- Right-hand wall of a box with three drawers, 300 mm high and 355 mm deep. Its outer face is on show.
- Datum: lower front corner of the outer face.
- Each drawer hangs on a beech strip 12 mm high and 9 mm wide, which must stand 5 mm out of the inner face. The strips' upper faces are 86.5, 176 and 265.5 mm up; they run from 7 to 334 mm behind the front edge.
- A drawer drawn out 200 mm presses its strip down with about 21 N near the front.
- Floor and top are 15 mm thick, 14 mm at their ends. The floor's end stops 5 mm short of this wall's outer face; the top ends in a mitred 5 mm lip.
- The back is 4 mm thick. A strip 5 mm thick covers the front edge.
- Bedroom air, 30 to 65 % humidity. 300 a year.

Three strips must sit at exact heights and never work loose, so each gets a housing rather than screws alone. The housings are 4 mm deep, which leaves the strips 5 mm proud and 11 mm of panel behind them. They are 12.2 mm high, with the upper edge at the strip's upper face and the 0.2 mm for glue below. The router runs them straight through from front to back, since the front strip hides their ends.

The panel is 15 mm plywood with teak veneer, as solid wood would swell from front to back against the strips glued across its grain. Rebates for floor and top leave a 5 mm lip outside. At the top the lip is mitred to meet the top's veneer; at the bottom it runs down past the floor's end. The rear rebate is 4 mm wide for the back.

The model, in FreeCAD:

```python
"""Drawer box outer side: outer face on z = 0, x forward, y up. The brief's datum is at (-5, -150, 0)."""

import FreeCAD as App
import Part
from FreeCAD import Vector

DEPTH = 360
PANEL = 15
PLY = 4
GAP = 1.5  # round the fronts
GLUE = 0.2
SKIM = 1  # routed off the inner face at each joint, so that no fit depends on the sheet's thickness
BOX, FRONT_Y = 300, 5  # the lippings stand FRONT_Y proud of the panels and fronts
OPENING = BOX - 2 * PANEL
LIP = 5  # what the corner and back rebates leave of a panel
DRAWER_H = (OPENING - 4 * GAP) / 3
DRAWER_Y = [-OPENING / 2 + GAP + k * (DRAWER_H + GAP) for k in range(3)]  # lower edges, from the box's middle
HOUSING = 4
RUNNER_H = 12
RUNNER_Y = 58

# The upper lip is mitred, so that the veneer meets at the edge; the lower one is square.
shoulder = OPENING / 2 + SKIM
profile = [
    (-BOX / 2, 0),
    (BOX / 2, 0),
    (BOX / 2 - LIP, LIP),
    (shoulder, LIP),
    (shoulder, PANEL),
    (-shoulder, PANEL),
    (-shoulder, LIP),
    (-BOX / 2, LIP),
]
outline = Part.makePolygon([Vector(-DEPTH, y, z) for y, z in profile + profile[:1]])
wall = Part.Face(outline).extrude(Vector(DEPTH - FRONT_Y, 0, 0))

# rebate for the back
back_rebate = Part.makeBox(PLY, BOX, PANEL - LIP, Vector(-DEPTH, -BOX / 2, LIP))

runner_housings = [
    Part.makeBox(DEPTH, RUNNER_H + GLUE, HOUSING, Vector(-DEPTH, y + RUNNER_Y - GLUE, PANEL - HOUSING))
    for y in DRAWER_Y
]

result = wall.cut([back_rebate] + runner_housings).removeSplitter()
Part.show(result)
```
